A gripper's piston needs a soft stop at each end of its stroke. The piston body is 19 mm long and moves 10 mm between covers 32 mm apart, at 50 mm/s and up to 60 cycles a minute. The stop sits on the rod in a groove 5.6 mm in diameter and 1.6 mm wide, against a piston face that, at its smaller end, is flat from 6.6 to 7.8 mm across; the rod beside it is 5.96 mm. It meets the cover at a bush of 6 mm bore, whose end is flat out to 7.4 mm, inside a room 11 mm across; at the other end of the stroke it stands in the cylinder's 10 mm bore. The piston presses with 30 N, in greased, dry air. Production needs 12,000 a year.

The stroke fixes the thickness: (32 − 19 − 10) / 2 = 1.5 mm. That is a common sheet size, so a flat ring cut from NBR sheet with a steel-rule die does the job, and no mould is needed. NBR stands the grease.

The bore is 5.5 mm. It stretches 8% to pass over the rod and stays 2% stretched on the groove's floor, so the ring holds itself without glue. The outside is 9 mm, which covers the piston face and leaves 1 mm all round in the end room for air and for the rubber's bulge, and 0.5 mm in the bore.

Where the smaller piston face and the bush end overlap, from 6.6 to 7.4 mm across, roughly 9 mm² carries the 30 N, or about 3.3 MPa. In NBR of 70 Shore A, with a modulus near 5.5 MPa, that would squash the ring by 36%, or 0.54 mm, for rubber stiffens as it is squashed: at 0.64 of its thickness it carries 5.5 / 3 × (1 / 0.64² − 0.64) = 3.3 MPa; spread over the ring's whole 40 mm², the same load would take 0.2 mm. The truth lies between, and the stroke grows by that much at each end. So the sheet is ordered at 70 Shore A, and a first ring is pressed between a bush and a piston face with 30 N and measured: if it gives more than 0.5 mm, the sheet must be 80 Shore A.

CAD program (CadQuery, mm):

```python
"""Bumper."""

import cadquery as cq

BUMPER_D, BUMPER_BORE, BUMPER_T = 9, 5.5, 1.5

result = (
    cq.Workplane("XY")
    .circle(BUMPER_D / 2)
    .circle(BUMPER_BORE / 2)
    .extrude(BUMPER_T)
)
```
